This blue ring of a toy robot's head lies between the hood's back at y = 0 (36.2 wide, z = 45.3 to 76.4) and a white face at y = -8.9 (33.0 wide, z = 46.7 to 75.1), which screws draw together; all sizes are in mm from the floor under the neck, y backward. It forms the front half of a neck that is turned by hand in a torso bore of 8.3, whose top is at z = 44.85 and whose lower face at z = 43.35 must stop the head from lifting out, with a silicone ring of 6.5 by 1 for friction and five 0.6 wires inside. It also meets 1.15 pins, 2.3 long, from the back at x = ±9.5, z = 72, ears 13.4 across with 2.6 pegs at x = ±17.6, z = 60.5, and a crest 8.8 wide that starts at y = -7.4; 200,000 a year.

Since the face and the hood's back are drawn together by screws, this ring needs none of its own. It is clamped between them, and two 1.3 mm holes in 3.2 mm bosses take the pins. I mould it in blue ABS with a 1.3 mm wall.

The neck half has a flange 10.4 mm across and 1.3 thick under the bore, so the head cannot lift out. Above it, a groove 1.4 mm wide has a root of 6.7 mm. That leaves 0.8 mm to the bore and squeezes the 1 mm ring by a fifth. The 8.1 mm journal above the groove starts at z = 44.7 and so dips only 0.15 mm into the bore. It hardly guides the turn; the silicone ring has to centre the neck. A 4.5 mm passage takes the wires.

Flats 16 mm across seat the ears, with half of each peg's hole here. The crest's slot starts at y = -7.6. Only 1.3 mm of shell is left in front of it, a thin bridge that the face's edge backs once the head is closed.

CAD program (FreeCAD, mm):

```python
"""Blue hood front."""

import math
import FreeCAD as App
import Part
from FreeCAD import Vector

WALL = 1.3
DRAFT = 0.6
SHELL_DRAFT = 1.5
CEMENT = 0.05  # gap of a cemented face
PIN_HOLE = 1.3
PIN_L = 2
PIN_BOSS = 3.2
CORD = 1
SQUEEZE = 0.2
GROOVE_W = 1.4
NECK_RING = 6.5
NECK_ROOT = NECK_RING + SQUEEZE
NECK_HOLE = NECK_RING + 2 * CORD - SQUEEZE
PLAY = 0.2  # of a moulded pivot, across and along it
CEILING = 43.35
NECK_D, NECK_BORE, NECK_FLANGE, NECK_FLANGE_T = NECK_HOLE - PLAY, 4.5, 10.4, 1.3
NECK_Z = CEILING - 0.05 - NECK_FLANGE_T
BLUE_HALF = ((0, 45.3), (7, 45.8), (12.6, 48.1), (16.6, 52.8), (18.1, 60), (17.2, 67.6), (13.3, 72.9), (7, 75.6), (0, 76.4))
DEPTH = -16.6  # how far it rises along y
FULL = 2.7  # 2 is an ellipsoid, 5 a cushion
APEX = 61  # height of its crown
EAR_X, EAR_Z = 17.6, 60.5  # x, z of the ear's seat
SEAT = 16  # diameter of that seat
CREST_HALF, CREST_FRONT, CREST_UNDERSIDE = 4.4, -7.4, 73
PINS = (9.5, 72)  # x, z of the pins in the seam
FACE_SEAM = -8.9  # between the blue robot's face and hood
EAR_PEG = 2.6
NECK_GROOVE = NECK_Z + NECK_FLANGE_T


def sin(degrees):
    return math.sin(math.radians(degrees))


def tan(degrees):
    return math.tan(math.radians(degrees))


def both(half):
    """A half outline and its mirror image."""
    return [Vector(x, 0, z) for x, z in half] + [Vector(-x, 0, z) for x, z in reversed(half) if x]


def inset(points, by):
    out = []
    for a, b, c in zip([points[-1], *points], points, [*points[1:], points[0]]):
        come, go = (b - a).normalize(), (c - b).normalize()
        way = come + go
        out.append(b + Vector(-way.z, 0, way.x) * (by / (1 + come.dot(go))))
    return out


def smooth_loop(points):
    """A cubic spline through the points, leaving and reaching the first one along x at unit speed."""
    points = [*points, points[0]]
    last = len(points) - 1
    steps = [a.distanceToPoint(b) for a, b in zip(points, points[1:])]
    knots = [0.0]
    for step in steps:
        knots.append(knots[-1] + step)

    # slopes that keep the curvature continuous
    slopes = [Vector(1, 0, 0) for _ in points]
    for _ in range(60):
        for i in range(1, last):
            a, b = 1 / steps[i - 1], 1 / steps[i]
            pull = (points[i] - points[i - 1]) * (3 * a * a) + (points[i + 1] - points[i]) * (3 * b * b)
            slopes[i] = (pull - slopes[i - 1] * a - slopes[i + 1] * b) * (0.5 / (a + b))

    poles = [points[0], points[0] + slopes[0] * (steps[0] / 3)]
    for i in range(1, last):
        p = points[i] + slopes[i] * (steps[i] / 3)
        q = points[i + 1] - slopes[i + 1] * (steps[i] / 3)
        poles.append(p - (q - p) * (steps[i - 1] / steps[i]))
    poles += [points[last] - slopes[last] * (steps[-1] / 3), points[last]]

    curve = Part.BSplineCurve()
    curve.buildFromPolesMultsKnots(poles, [4] + [1] * (last - 1) + [4], knots, False, 3)
    return Part.Wire([curve.toShape()])


def prism(x0, x1, z0, z1, end, draft=DRAFT):
    """The rectangle at y = 0, drawn to end and narrowing by the draft."""
    wires = []
    for y in (0, end):
        d = abs(y) * tan(draft)
        corners = [Vector(x0 + d, y, z0 + d), Vector(x1 - d, y, z0 + d), Vector(x1 - d, y, z1 - d), Vector(x0 + d, y, z1 - d)]
        wires.append(Part.makePolygon([*corners, corners[0]]))
    return Part.makeLoft(wires, True, True)


def neck_post(start, end, d):
    return Part.makeCylinder(d / 2, end - start, Vector(0, 0, start))


def ear_post(start, end, d):
    return Part.makeCylinder(d / 2, end - start, Vector(EAR_X + start, 0, EAR_Z), Vector(1, 0, 0))


def pair(solid):
    """A feature on one side, and its mirror image on the other."""
    return [solid, solid.mirror(Vector(0, 0, 0), Vector(1, 0, 0))]


def swell(grow, rise):
    """How large the dome's section is at this share of its depth."""
    lean = sin(SHELL_DRAFT) * (abs(DEPTH) + grow) / min(max(p[0] for p in BLUE_HALF), BLUE_HALF[-1][1] - APEX, APEX - BLUE_HALF[0][1])
    return max(1 - rise ** FULL, 0) ** (1 / FULL) * (1 - lean * rise)


def section(grow, y):
    size = swell(grow, abs(y) / (abs(DEPTH) + grow))
    return [Vector(p.x * size, y, APEX + (p.z - APEX) * size) for p in inset(both(BLUE_HALF), -grow)]


def dome(grow=0):
    """The skin as a solid, grown or shrunk by a wall: a loft through sections at even steps."""
    depth, width = abs(DEPTH) + grow, max(p[0] for p in BLUE_HALF)
    rises = [1 - (1 - k / 4000) ** FULL for k in range(4000)]
    line = [(r * depth, swell(grow, r) * width) for r in rises if swell(grow, r) > 0.05]
    run = [0]
    for a, b in zip(line, line[1:]):
        run.append(run[-1] + math.dist(a, b))
    count = 12
    heights = [-max(p[0] for p, r in zip(line, run) if r <= run[-1] * k / count + 1e-9) for k in range(count + 1)]
    return Part.makeLoft([smooth_loop(section(grow, y)) for y in heights], True, False, False, 8)


def crest_slot():
    half, front = CREST_HALF + 0.16, CREST_FRONT - 0.2
    narrow = half - abs(front) * tan(DRAFT)
    plan = [Vector(-narrow, front, CREST_UNDERSIDE), Vector(narrow, front, CREST_UNDERSIDE),
            Vector(half, 0, CREST_UNDERSIDE), Vector(-half, 0, CREST_UNDERSIDE)]
    return Part.Face(Part.makePolygon([*plan, plan[0]])).extrude(Vector(0, 0, 85 - CREST_UNDERSIDE))


def head_openings():
    """What passes the seam: the wires' way, the crest and the ears' pegs."""
    return [neck_post(NECK_Z, NECK_Z + 6, NECK_BORE), crest_slot(), *pair(ear_post(-3, 2, EAR_PEG + CEMENT))]


def head_shell():
    """Half a head with its half of the neck and of the ears' seats."""
    flange = neck_post(NECK_Z, NECK_GROOVE + 1, NECK_FLANGE).common(prism(-9, 9, NECK_Z - 1, NECK_GROOVE, -NECK_FLANGE))
    shell = dome().fuse([flange, neck_post(NECK_Z, NECK_Z + 4.6, NECK_ROOT),
                         neck_post(NECK_GROOVE + GROOVE_W, NECK_Z + 4.6, NECK_D)]).removeSplitter()
    shell = shell.cut(prism(-9, 9, NECK_Z - 2, NECK_Z, DEPTH, -DRAFT))
    shell = shell.fuse(pair(ear_post(-4.5, 0.5, SEAT))).removeSplitter()
    shell = shell.cut(pair(prism(EAR_X, EAR_X + 3, EAR_Z - 12, EAR_Z + 12, DEPTH, -DRAFT)))
    shell = shell.cut(Part.makeBox(60, -DEPTH, 90, Vector(-30, 0, 0)))

    backing = pair(prism(EAR_X - WALL - 0.2, EAR_X + 3, EAR_Z - 4.5, EAR_Z + 4.5, DEPTH, -DRAFT))
    boss = Part.makeCone(PIN_BOSS / 2, PIN_BOSS / 2 + abs(DEPTH) * sin(DRAFT), abs(DEPTH),
                         Vector(PINS[0], 0, PINS[1]), Vector(0, -1, 0))
    shell = shell.cut(dome(-WALL).cut([*backing, *pair(boss)]))
    return shell.cut(head_openings())


hood = head_shell()
hood = hood.cut(Part.makeBox(60, 30 + FACE_SEAM, 90, Vector(-30, -30, 0)))
seam_hole = Part.makeCylinder(PIN_HOLE / 2, PIN_L + 0.9, Vector(PINS[0], 0.1, PINS[1]), Vector(0, -1, 0))
hood = hood.cut(pair(seam_hole))

result = hood
Part.show(result)
```
